This part shuts the mouth of a stator slot in a servo motor, so that no wire can reach the rotor, whose surface turns at radius 28.3 mm.

From the shaft axis, the tooth tips reach from radius 29 to radius 30, where the slot begins, and leave a mouth 2.6 mm wide. The slot behind them is 4.9 mm wide at radius 30 and 10 mm at its floor, radius 44.5. A film 0.3 mm thick already lines the floor and both flanks, up to 0.1 mm from the tips. The core is 105 mm long.

The part is pushed in from the end of the core together with the coil, and must not snag on the lining. It insulates 325 V, takes as little of the slot as possible, and may reach 150 °C. Resin later bonds it. Make it for 54,000 a year.

A flat strip would close the mouth, but leave an open corner where the lining ends. A channel closes both. Its back lies on the tooth tips, and its legs run up inside the lining.

The back is 4.3 mm wide over a 2.6 mm mouth, so it overlaps each tip by about 0.8 mm. The legs reach radius 34.5 and lap the lining by 4.4 mm. They spread with the slot's flanks, which keeps the channel from falling towards the rotor.

Calendered aramid paper 0.3 mm thick takes little room from the copper. It is cut on a steel-rule die and creased into shape; the rounded creases slide past the lining. At 111 mm long, the wedge stands 3 mm out of the core at each end.

PET film of the same thickness is a class B insulator, good for about 130 °C in long service, and would miss the 150 °C by some 20 °C. The aramid paper stands 200 °C. The lining comes off the same roll, so its designer is asked to make it of this 0.3 mm paper too. The paper's life in the resin at 150 °C needs an ageing test.

The model, in build123d:

```python
"""Slot wedge. A channel: its back shuts the slot's mouth, and its legs lie inside the liner."""

import math
from build123d import *

DRAFT = 2
SHEET_T = 0.5
SHEETS = 210
STACK_L = SHEETS * SHEET_T
STATOR_BORE = 58
SLOTS = 18
TOOTH_W = 5.6
SLOT_TOP = 30
SLOT_FLOOR = 44.5
SLOT_R = 2
FILM_T, CUFF = 0.3, 3  # liners and wedges are folded from one roll, which must be aramid paper to stand 150 C
WEDGE_LEG = 4.5


def lean(height, angle=DRAFT):
    return height * math.tan(math.radians(angle))


SLOT_FLARE = 180 / SLOTS


def slot_half_width(at, inset=0):
    """The teeth have parallel flanks, so the slots widen outward."""
    return lean(at, SLOT_FLARE) - (TOOTH_W / 2 + inset) / math.cos(math.radians(SLOT_FLARE))


def slot_outline(top, inset=0, top_r=0):
    """The slot that lies along x, from top to its floor."""
    floor = SLOT_FLOOR - inset
    with BuildSketch() as slot:
        Polygon(*[(at, side * slot_half_width(at, inset)) for at, side in ((top, -1), (floor, -1), (floor, 1), (top, 1))], align=None)
        fillet(slot.vertices().group_by(Axis.X)[-1], SLOT_R - inset)
        if top_r:
            fillet(slot.vertices().group_by(Axis.X)[0], top_r)
    return slot.sketch


def inside_wedge():
    return slot_outline(SLOT_TOP + FILM_T, 2 * FILM_T, FILM_T)


with BuildPart() as wedge:
    with BuildSketch():
        add(slot_outline(SLOT_TOP, FILM_T, 2 * FILM_T))
        add(inside_wedge(), mode=Mode.SUBTRACT)
        Rectangle(2 * (SLOT_TOP + WEDGE_LEG), STATOR_BORE, mode=Mode.INTERSECT)
    extrude(amount=STACK_L + 2 * CUFF)

result = wedge.part
```
